- Holds the fixed end of a free cable loop whose other end rises and falls by 83 mm.
- It stands on an 8 mm plate with two M4 threads in line. Measured from the bracket's outer upright face, they are at 13 and 27 mm.
- One bracket holds three cables of 2 to 3.2 mm against the outer face. The other holds one 5 mm cable against the inner face, above the screws. That cable comes in over the foot, its middle 8 mm above the plate, and then turns up.
- The cables must leave straight up, 50 mm above the plate, and be held at two heights so that they can't tilt.
- The moving loop pulls with up to 10 N, about 42 mm above the plate.
- Nothing sharp may touch a cable.
- 240 a year, used indoors.

An angle of 2 mm aluminium 5052 does the job: laser cut, bent once, tumbled and anodised. Tumbling rounds the edges that the ties and cables touch.

The upright leg is 50 mm high and 28 mm wide. Two pairs of 3 × 6 mm slots, at 26 and 42 mm, take cable ties at two heights and so keep the cables upright. The slots go right through, so the same piece serves cables on either face.

The foot is 34 mm long, with two 4.5 mm holes. An M4 button head at 13 mm begins 9.2 mm from the outer face, while a 5 mm cable on the inner face ends at 7 mm. Where the cable comes in over the heads, its underside is 8 − 2.5 = 5.5 mm above the plate and their tops are at 2 + 2.2 = 4.2 mm, which leaves 1.3 mm. They don't touch.

At the bend, 10 N gives 10 × 40 × 6 / (28 × 2²) = 21 MPa, which is low enough for a load that repeats with every stroke.

The part in FreeCAD (millimetres):

```python
"""Loop bracket. Cables are tied to it at the fixed end of a free loop: three thin ones on the outer face, or one of 5 mm on the inner face."""

import math

import FreeCAD as App
import Part
from FreeCAD import Vector

WALL_T = 2
CLEAR = {1.6: 1.8, 2: 2.4, 3: 3.4, 4: 4.5, 5: 5.5, 6: 6.6, 8: 9}


def both(*points):
    return [(side * x, *rest) for x, *rest in points for side in (-1, 1)]


LOOP_H = 50
LOOP_HOLES = [(0, 13), (0, 27)]


def line(a, b):
    return Part.LineSegment(a, b).toShape()


def arc(a, b, c):
    return Part.Arc(a, b, c).toShape()


def strip(height, length, t, radius):
    """Section of a folded sheet, in the YZ plane at x = -14; radius is that of the inner bend."""
    def at(y, z):
        return Vector(-14, y, z)

    c = t + radius
    outer = c - c * math.sqrt(0.5)
    inner = c - radius * math.sqrt(0.5)
    return Part.Face(Part.Wire([
        line(at(0, height), at(0, c)),
        arc(at(0, c), at(outer, outer), at(c, 0)),
        line(at(c, 0), at(length, 0)),
        line(at(length, 0), at(length, t)),
        line(at(length, t), at(c, t)),
        arc(at(c, t), at(inner, inner), at(t, c)),
        line(at(t, c), at(t, height)),
        line(at(t, height), at(0, height)),
    ]))


def slot(x, z, length, width):
    """An upright slot through the wall."""
    r = width / 2
    h = length / 2 - r
    a, b = Vector(x + r, 0, z - h), Vector(x + r, 0, z + h)
    c, d = Vector(x - r, 0, z + h), Vector(x - r, 0, z - h)
    wire = Part.Wire([
        line(a, b),
        arc(b, Vector(x, 0, z + h + r), c),
        line(c, d),
        arc(d, Vector(x, 0, z - h - r), a),
    ])
    return Part.Face(wire).extrude(Vector(0, WALL_T, 0))


part = strip(LOOP_H, 34, WALL_T, WALL_T).extrude(Vector(28, 0, 0))
holes = [Part.makeCylinder(CLEAR[4] / 2, WALL_T, Vector(x, y, 0)) for x, y in LOOP_HOLES]
slots = [slot(x, z, 6, 3) for x, z in both((9, LOOP_H - 8), (9, LOOP_H - 24))]

result = part.cut(holes + slots)
Part.show(result)
```
